Inside a robot's base, a 400 W servomotor hangs from this part with its shaft pointing up. Take the base's turning axis as the datum, with x forward. The motor's axis is at x = −57.5 mm; its flange is 60 mm square, with a 50 mm pilot and four screw holes for M5 on a 70 mm circle. Four posts with M5 threads end in one plane at (−42, ±44) and (22, ±56). The motor must shift 1.5 mm each way along x to tension its belt, while a 33.6 mm tube turns on the datum axis. A cable bracket with two M3 threads sits at (24, ±5). The motor weighs 1.45 kg, peaks at 3.8 N m, and has to lose its heat through the posts into the casting. We build 3,000 a year.

Heat decides the material. Aluminium sheet conducts well over twice as well as mild steel, so I take 5052-H32, 6 mm thick. That thickness also gives the motor's M5 screws 6 mm of thread, so no nuts are needed above the plate.

The blank is flat and laser-cut, with the threads tapped afterwards. Its outline is drawn tight round the four posts and the motor, about 124 x 132 mm.

The post holes are slots with 3 mm between their end centres, which gives the 1.5 mm of belt adjustment each way. An M5 screw has another 0.25 mm of play in a 5.5 mm slot, so the plate can slide 1.75 mm off its middle. In a 37 mm hole the turning tube has only 1.7 mm round it, and would rub by 0.05 mm there. The hole is therefore 38 mm, which keeps the tube 0.45 mm clear. The motor's pilot sits in a 50.4 mm hole. Two 3.4 mm holes take the screws of the cable bracket.

The model, in CadQuery:

```python
"""J1 motor plate. The origin is the motor's axis, on the underside where its flange bears; the base's turning axis (J1) is at x = 57.5, and z is up."""

import math
import cadquery as cq

CLEAR = {3: 3.4, 5: 5.5}


def belt_centres(pitch, teeth, driver, driven):
    r1, r2 = (n * pitch / (2 * math.pi) for n in (driver, driven))
    free = teeth * pitch - math.pi * (r1 + r2)
    return (free + math.sqrt(free**2 - 8 * (r2 - r1) ** 2)) / 4


TURN_SERVO = {"pilot": 50, "circle": 70, "screw": 5, "screws": 4}  # 400 W
TURN_CENTRES = belt_centres(pitch=5, teeth=56, driver=25, driven=40)
TURN_PLATE = 6
TURN_POSTS = [(-42, 44), (-42, -44), (22, 56), (22, -56)]
TURN_TUBE = 34
TIE_OFFSET = 8
TIE_FOOT = 16
TIE_PITCH = 10


def contour(circles):
    """The closed outline that runs anticlockwise round circles (u, v, radius)."""
    ways = []
    for (u, v, p), (s, t, q) in zip(circles, circles[1:] + circles[:1]):
        ways.append(math.atan2(t - v, s - u) - math.acos((p - q) / math.hypot(s - u, t - v)))

    def on_circle(k, angle):
        u, v, r = circles[k % len(circles)]
        return u + r * math.cos(angle), v + r * math.sin(angle)

    outline = cq.Workplane("XY").moveTo(*on_circle(0, ways[-1]))
    for k, way in enumerate(ways):
        sweep = (way - ways[k - 1]) % math.tau
        outline = outline.threePointArc(on_circle(k, ways[k - 1] + sweep / 2), on_circle(k, way))
        outline = outline.lineTo(*on_circle(k + 1, way))
    return outline.close()


posts = [(TURN_CENTRES + x, y) for x, y in TURN_POSTS]
tie_holes = [(TURN_CENTRES + TIE_OFFSET + TIE_FOOT, y * TIE_PITCH / 2) for y in (-1, 1)]

result = (
    contour([(-24, -24, 8), (*posts[1], 9), (*posts[3], 10), (TURN_CENTRES + 28, 0, 6), (*posts[2], 10), (*posts[0], 9), (-24, 24, 8)])
    .extrude(TURN_PLATE)
    .pushPoints([(0, 0)])
    .circle(TURN_SERVO["pilot"] / 2 + 0.2)
    .cutThruAll()
    .pushPoints(posts)
    .slot2D(3 + CLEAR[5], CLEAR[5])
    .cutThruAll()
    .pushPoints([(TURN_CENTRES, 0)])
    .circle(TURN_TUBE / 2 + 2)  # clears the turning tube at both ends of the slots, with the screws' play
    .cutThruAll()
    .polarArray(TURN_SERVO["circle"] / 2, 45, 360, TURN_SERVO["screws"])
    .circle(TURN_SERVO["screw"] / 2)
    .cutThruAll()
    .pushPoints(tie_holes)
    .circle(CLEAR[3] / 2)
    .cutThruAll()
)
```
